In a watch that beats six times a second, this wheel starts and stops with every beat, so it should be light. It passes the drive from its arbor to the escape pinion. Heights are from its back face.

- Escape pinion: 8 leaves, module 0.14, shifted out by 0.4 module, 5.6 mm away, to be turned nine times for each turn of the wheel.
- Its seat on the hardened steel arbor is 0.8 mm thick, with six corners standing out to 0.87 mm. A shoulder behind sets its height.
- Torque: 0.022 N mm at full wind.
- Another wheel turns 0.48 mm behind it, and the escape wheel is 1.05 mm in front.
- A neighbouring arbor comes to within 5.57 mm of its axis.
- 50,000 a year.

Nine to one on 8 leaves makes 72 teeth of module 0.14, cut in by 0.4 module to suit the pinion. The wheel is then 10.25 mm over its teeth and clears the neighbouring arbor by 0.45 mm.

Teeth, bore and windows are stamped together from 0.2 mm brass, then tumbled. The load on a tooth is 0.022 / 5.04 = 0.004 N, so thickness is a matter of handling, not strength.

Four windows between 1.1 and 4.3 mm radius take out about three fifths of the disc and leave four arms 0.5 mm wide. The rim keeps 0.5 mm of solid metal under the tooth roots, so that the press doesn't distort them. Window corners are rounded to 0.15 mm.

The bore is 0.78 mm and round. Pressed on, the brass yields to the arbor's steel corners, which hold it from turning.

The part in CadQuery (millimetres):

```python
"""Fourth wheel. z = 0 is the front of the watch's main plate and z runs to the front, so the wheel's back face is at z = -2.7."""

import math
import cadquery as cq


def polar(r, angle):
    return r * math.cos(math.radians(angle)), r * math.sin(math.radians(angle))


TIGHT = 0.02
FOURTH_WHEEL = (0.14, 72, -0.4)
BACKLASH = 0.02
SEAT_D = 0.8
WHEEL_T = 0.2
FOURTH_Z = -2.7


def teeth(plane, gear, backlash=BACKLASH):
    """A 20 degree involute gear with a tooth on +x."""
    m, n, shift = gear
    pressure = math.radians(20)
    base, root = m * n / 2 * math.cos(pressure), m * (n / 2 - 1.25 + shift)
    tip = m * (n / 2 + shift + (0.8 if n <= 10 else 1))

    def flank(r, side, k):
        roll = math.acos(min(1, base / r))
        half = (math.pi / 2 + 2 * shift * math.tan(pressure) - backlash / m) / n + math.tan(pressure) - pressure - math.tan(roll) + roll
        return polar(r, side * math.degrees(half) + 360 * k / n)

    outline = plane.moveTo(*flank(root, -1, 0))
    for k in range(n):
        rise, fall = [[flank(r, side, k) for r in (root, (root + tip) / 2, tip)] for side in (-1, 1)]
        if k > 0:
            outline = outline.lineTo(*rise[0])
        outline = (
            outline.threePointArc(rise[1], rise[2])
            .lineTo(*fall[2])
            .threePointArc(fall[1], fall[0])
        )
    return outline.close()


def crossings(plane, hub, rim, arm, thickness):
    """The windows between a wheel's four arms."""
    arms = (
        plane.rect(3 * rim, arm).extrude(thickness)
        .union(plane.rect(arm, 3 * rim).extrude(thickness))
    )
    return (
        plane.circle(rim).circle(hub).extrude(thickness)
        .cut(arms)
        .edges("|Z").fillet(0.15)
    )


z = FOURTH_Z
t = WHEEL_T
bore = SEAT_D - TIGHT
hub, rim, arm = 1.1, 4.3, 0.5

plane = cq.Workplane("XY", origin=(0, 0, z))

result = (
    teeth(plane, FOURTH_WHEEL).extrude(t)
    .cut(plane.circle(bore / 2).extrude(t))
    .cut(crossings(plane, hub, rim, arm, t))
)
```
